- This part bonds a drive carrier's front to both bay walls and gives nineteen roof-contact fingers a conducting seat.
- x is rearward from the rear face of the frame's crossmember, y left, z up from the bay floor.
- It is clamped in the seam behind the bezel, whose rear face is x = -4.5 and whose top rear edge has a 0.6 chamfer. Bosses 4 mm across pass at y = 24.2, z = 8.1 and y = -24.2, z = 5.5.
- Air openings to keep free: 8 x 13 at y = -9, 0, 9 and 18, centred at z = 8.1; y -33.1 to -26.8 at z 1.6 to 5.1 and 11.1 to 14.6.
- Bay walls: y = ±37.7. The frame's crossmember, behind the seam, ends at y = ±34.3; the frame's slides begin at x = -2.2.
- A lever heel swings through y > 27.4, z 4.1 to 12.1.
- Finger tips land on the bezel's top, z = 16.1, near x = -11.4, pitch 3.6. Bezel ribs 0.6 wide stand between them from x = -12.1 to -11.
- 500 swaps; 200,000 pieces yearly.

It has to fit in a seam and still reach 3 mm past it on each side, so I use 0.1 mm 301 spring stainless, cut and bent in a progressive die.

The flat web copies the air openings and slips over the bosses with 0.2 mm of play, so it needs no fastener of its own. A closed left boss hole would end at y = 22.1, and the air opening beside it ends at y = 22. The 0.1 mm of steel between them would be too narrow for a die and could break off as a conducting sliver inside the server. The hole therefore opens into that vent through a gap 2.5 mm high, centred at z = 8.1: the steel above and below the gap is at least 0.5 mm wide, and the 4 mm boss still can't slip out. Its top edge bends forward into a land that lies on the bezel. Eighteen notches, 0.9 wide, clear the ribs, and every finger tip gets metal under it.

At the sides the strip steps back, then bows outward and forward to y = 38.15. The bay wall therefore presses it by 0.45 mm, and the sloping rear of the bow leads it in as the carrier enters. The step stays in front of the slides.

The right side has one finger 11 high. On the left the lever's heel needs the middle, so there are two fingers of 3.1, above and below an 8 mm gap. That gap is open to radio noise.

The model, in FreeCAD:

```python
"""Ground plate."""

import math

import FreeCAD as App
import Part
from FreeCAD import Vector

DRIVE_HEIGHT = 15
SHELF_Z = 1
FOIL, FOIL_R = 0.1, 0.6  # spring strip and its inside bend radius
CORNER = 0.5
HEIGHT = SHELF_Z + DRIVE_HEIGHT  # the slides stand just over the drive's lid
BOTTOM = FOIL
TOP, MID = BOTTOM + HEIGHT, BOTTOM + HEIGHT / 2
SEAM_X = -4.5
POCKET_X = -12.1
RIB_END = -11
SCREW_Y = 24.2
BOSS_D = 4
BOSS_HOLE = BOSS_D + 0.2
BOSS_GAP = 2.5  # opens the left boss hole into the vent beside it, too narrow for the boss to slip out
SCREW_Z = {1: MID, -1: 5.5}  # heights of the left and the right boss
SCREWS = [(side * SCREW_Y, z) for side, z in SCREW_Z.items()]
VENT_YS, VENT_W, VENT_H = (-9, 0, 9, 18), 8, 13  # the four large air openings
END_VENT_Y, END_BAND = (-33.1, -26.8), 6  # the two air openings at the right end, and the band between them
END_VENT_ZS = [(MID + s * END_BAND / 2, MID + s * VENT_H / 2) for s in (-1, 1)]
NOTCH_Y = 27.4
FINGERS = 19
FINGER_PITCH = 3.6
FINGER_GAP = 0.9
GAP_YS = [FINGER_PITCH * (n - FINGERS / 2) for n in range(1, FINGERS)]
LAND_X, LAND_Y, LAND_R, WING_Y = POCKET_X + 0.2, 32.8, 0.9, 34.4
LAND_NOTCH = RIB_END + 0.2 - LAND_X  # round the bezel's ribs
WING_RUNS = [(0, -90, FOIL_R), (0.4, 90, FOIL_R), (0.2, 62, FOIL_R), (3.2, 62, 1)]
LEFT_TIP, RIGHT_TIP, LEFT_WING_W, RIGHT_WING_W = 0.5, 1.6, 3.1, 11
LAND_RUNS = [(0, 90, LAND_R), (SEAM_X - LAND_R - LAND_X, 0, 0)]
WEB_Z = (BOTTOM + LAND_R, TOP - LAND_R)


def span(u0, u1, v0, v1):
    """A rectangle of foil between its edges, in the web."""
    return Part.makeBox(
        FOIL, abs(u1 - u0), abs(v1 - v0), Vector(SEAM_X, min(u0, u1), min(v0, v1))
    )


def bent(start, heading, runs, thick):
    """The section of a bent strip. Each run of its middle line is a straight, a turn to the left and the inside radius."""
    x, y = start
    way = math.radians(heading)
    pieces = []  # begin, middle (of an arc) and end, each with its heading
    for length, turn, radius in runs:
        if length:
            begin = (x, y, way)
            x, y = x + length * math.cos(way), y + length * math.sin(way)
            pieces.append((begin, None, (x, y, way)))
        if turn:
            r = math.copysign(radius + thick / 2, turn)
            begin = (x, y, way)
            middle, end = [
                (
                    x + r * (math.sin(a) - math.sin(way)),
                    y - r * (math.cos(a) - math.cos(way)),
                    a,
                )
                for a in (way + math.radians(turn) / 2, way + math.radians(turn))
            ]
            pieces.append((begin, middle, end))
            x, y, way = end

    def beside(station, offset):
        px, py, a = station
        return Vector(px - offset * math.sin(a), py + offset * math.cos(a), 0)

    def draw(begin, middle, end, offset):
        if middle is None:
            return Part.LineSegment(beside(begin, offset), beside(end, offset)).toShape()
        return Part.Arc(
            beside(begin, offset), beside(middle, offset), beside(end, offset)
        ).toShape()

    # out along the left side, back along the right
    first, last = pieces[0][0], pieces[-1][2]
    outline = [draw(begin, middle, end, thick / 2) for begin, middle, end in pieces]
    outline.append(Part.LineSegment(beside(last, thick / 2), beside(last, -thick / 2)).toShape())
    for begin, middle, end in reversed(pieces):
        outline.append(draw(end, middle, begin, -thick / 2))
    outline.append(Part.LineSegment(beside(first, -thick / 2), beside(first, thick / 2)).toShape())
    return Part.Face(Part.Wire(outline))


def vents():
    """The openings in the ground plate."""
    openings = [
        span(y - VENT_W / 2, y + VENT_W / 2, MID - VENT_H / 2, MID + VENT_H / 2) for y in VENT_YS
    ]
    for heights in END_VENT_ZS:
        openings.append(span(*END_VENT_Y, *heights))
    return [
        opening.makeFillet(
            CORNER,
            [e for e in opening.Edges if abs(e.tangentAt(e.FirstParameter).x) > 0.9],
        )
        for opening in openings
    ]


web_x = SEAM_X + FOIL / 2

# web between bezel and frame
plate = span(-WING_Y, WING_Y, *WEB_Z)
plate = plate.cut(span(NOTCH_Y, WING_Y, WEB_Z[0] + LEFT_WING_W, WEB_Z[1] - LEFT_WING_W))
plate = plate.cut(vents())
plate = plate.cut(
    [
        Part.makeCylinder(BOSS_HOLE / 2, FOIL, Vector(SEAM_X, y, z), Vector(1, 0, 0))
        for y, z in SCREWS
    ]
)
plate = plate.cut(
    span(VENT_YS[-1], SCREW_Y, SCREW_Z[1] - BOSS_GAP / 2, SCREW_Z[1] + BOSS_GAP / 2)
)

# land for the top fingers
land = (
    bent((web_x, WEB_Z[1]), 90, LAND_RUNS, FOIL)
    .rotated(Vector(0, 0, 0), Vector(1, 0, 0), 90)
    .translated(Vector(0, -LAND_Y, 0))
    .extrude(Vector(0, 2 * LAND_Y, 0))
)
gaps = [
    Part.makeBox(
        2 * LAND_NOTCH, FINGER_GAP, FOIL, Vector(LAND_X - LAND_NOTCH, y - FINGER_GAP / 2, TOP)
    )
    for y in GAP_YS
]
plate = plate.fuse(land).cut(gaps)

# left fingers, under and over the lever's heel
left_section = bent((web_x, WING_Y), 90, [*WING_RUNS, (LEFT_TIP, 0, 0)], FOIL)
for z in (WEB_Z[0], WEB_Z[1] - LEFT_WING_W):
    plate = plate.fuse(
        left_section.translated(Vector(0, 0, z)).extrude(Vector(0, 0, LEFT_WING_W))
    )

# right finger
right_wing = (
    bent((web_x, WING_Y), 90, [*WING_RUNS, (RIGHT_TIP, 0, 0)], FOIL)
    .translated(Vector(0, 0, MID - RIGHT_WING_W / 2))
    .extrude(Vector(0, 0, RIGHT_WING_W))
    .mirror(Vector(0, 0, 0), Vector(0, 1, 0))
)
plate = plate.fuse(right_wing)

result = plate.removeSplitter()
Part.show(result)
```
